This part extends a motor's main shaft, which ends short of its position sensor. It goes in once and never comes out.

Datum: the main shaft's rear end face, outward positive. That shaft has a blind bore, 20 H7 for the first 17.5, then tapering to 18 H6, which runs from 19.2 to 40.5 deep, in at least 7 mm of steel. A ball bearing with a 35 bore sits on its last 14.5 and overhangs the end by 2.5, followed by a 0.5 shim. A circlip for 35 mm shafts (groove 33 x 1.6, at least 3 mm of metal on each side) must hold it, and the bearing must pass over this part.

The sensor's rotor, bore 17 and 24 long, starts at 19.5, clamped by a nut M17 x 1, 5 wide. At 74.5 the part ends in a 12 mm hexagon, 18 long, for a hand tool that turns the motor against its 45 N m brake. Speed 3,000 rpm, 100 °C; 8,000 a year.

The hand tool's 45 N m must go through the press fit. The plug is 18.045, at least 0.03 tight, which gives about 117 MPa over 19 mm of length and 113 N m at a friction of 0.1.

Only the deep end grips. Over the first 17 mm a 19.98 guide slides in the bore: it keeps the part straight and leaves the bearing's journal above it unswollen.

A 34.9 collar seats on the main shaft's end, just small enough for the bearing to pass. The circlip's groove starts 3 mm out, with 3.9 mm of collar behind it. A 24 mm neck follows and forms the sensor's shoulder, then a 16.98 seat that runs on as the nut's thread.

The hexagon is milled on a 14 mm end; 45 N m twists it with about 140 MPa, easy for tempered 42CrMo4. It is turned, then plug, guide and sensor seat are ground in one holding, so that the sensor runs true.

The model, in build123d:

```python
"""Resolver shaft. z runs outward from the motor's flange face; the main shaft's rear end face, the brief's datum, lies at z = 218.5."""

from build123d import *

LEAD_IN = 0.5
REAR_BEARING = (35, 72, 17)
REAR_BEARING_AT = 204
BEARING_SHIM = (45, 35.1, 0.5)  # DIN 988, 0.2 to 0.8 thick: the one ahead of the bearing sets the brake's gap to 0.05, the one behind fills up to the circlip
REAR_CLIP = (33, 1.5, 5.6, 3.9)  # DIN 471: groove, thickness, lug, back
CLIP_MARGIN = 3  # the metal that DIN 471 asks beside that groove
RESOLVER_AT, RESOLVER_L = 238, 24
RESOLVER_ROTOR = (17, 33)
STUB_PLUG, STUB_TIGHT = (18, 40), 0.045
STUB_GUIDE, STUB_PLAY = (20, 17), 0.02  # a sliding fit under the bearing, so that the press doesn't swell its journal
STUB_COLLAR, STUB_NECK_D = (34.9, 8.5), 24  # the collar seats on the shaft's end, and carries the bearing's circlip
RELEASE_D, RELEASE_HEX, RELEASE_L, STUB_END_AT = 14, 12, 18, 293  # takes the 12 mm socket of the release tool


def outline(points, plane=Plane.XY):
    """A polygon whose corners are rounded where a point has a third number."""
    with BuildSketch() as flat:
        Polygon(*[p[:2] for p in points], align=None)
        for x, y, radius in (p for p in points if len(p) == 3):
            fillet(flat.vertices().sort_by_distance((x, y, 0))[0], radius)
    face = flat.face()
    return plane * (face if face.normal_at().Z > 0 else -face)


def section(profile):
    return outline(profile, Plane.XZ)


def bore_section(profile):
    """The room between a profile and the axis."""
    return section([(0, profile[0][1]), *profile, (0, profile[-1][1])])


REAR_CLIP_AT = REAR_BEARING_AT + REAR_BEARING[2] + BEARING_SHIM[2]
SHAFT_END_AT = REAR_CLIP_AT - CLIP_MARGIN
STUB_NECK_AT = SHAFT_END_AT + STUB_COLLAR[1]
RESOLVER_NUT_AT = RESOLVER_AT + RESOLVER_L
RESOLVER_JOURNAL = (RESOLVER_ROTOR[0] - STUB_PLAY) / 2
PLUG_R, GUIDE_R, STUB_R = (STUB_PLUG[0] + STUB_TIGHT) / 2, (STUB_GUIDE[0] - STUB_PLAY) / 2, STUB_COLLAR[0] / 2
GUIDE_AT, PLUG_AT = SHAFT_END_AT - STUB_GUIDE[1], SHAFT_END_AT - STUB_PLUG[1]
REAR_GROOVE = (REAR_CLIP[0] / 2, REAR_CLIP_AT, REAR_CLIP_AT + REAR_CLIP[1] + 0.1)
STUB_FRONT = [(PLUG_R - LEAD_IN, PLUG_AT), (PLUG_R, PLUG_AT + 1.5), (PLUG_R, GUIDE_AT), (GUIDE_R, GUIDE_AT + 1.7), (GUIDE_R, SHAFT_END_AT), (STUB_R, SHAFT_END_AT)]
STUB_REAR = [
    (RELEASE_D / 2 - 1, STUB_END_AT), (RELEASE_D / 2, STUB_END_AT - 1), (RELEASE_D / 2, RESOLVER_NUT_AT + 7.5), (RESOLVER_JOURNAL, RESOLVER_NUT_AT + 6),
    (RESOLVER_JOURNAL, RESOLVER_AT), (STUB_NECK_D / 2, RESOLVER_AT), (STUB_NECK_D / 2, STUB_NECK_AT), (STUB_R - LEAD_IN, STUB_NECK_AT), (STUB_R, STUB_NECK_AT - LEAD_IN),
]


def groove_section(r, start, end):
    return section([(r, start), (r + 3, start), (r + 3, end), (r, end)])


with BuildPart() as stub:
    revolve(bore_section(STUB_FRONT + STUB_REAR[::-1]), Axis.Z)
    revolve(groove_section(*REAR_GROOVE), Axis.Z, mode=Mode.SUBTRACT)
    with BuildSketch(Plane.XY.offset(STUB_END_AT)):
        Circle(RELEASE_D)
        RegularPolygon(RELEASE_HEX / 2, 6, major_radius=False, mode=Mode.SUBTRACT)
    extrude(amount=-RELEASE_L, mode=Mode.SUBTRACT)

result = stub.part
```
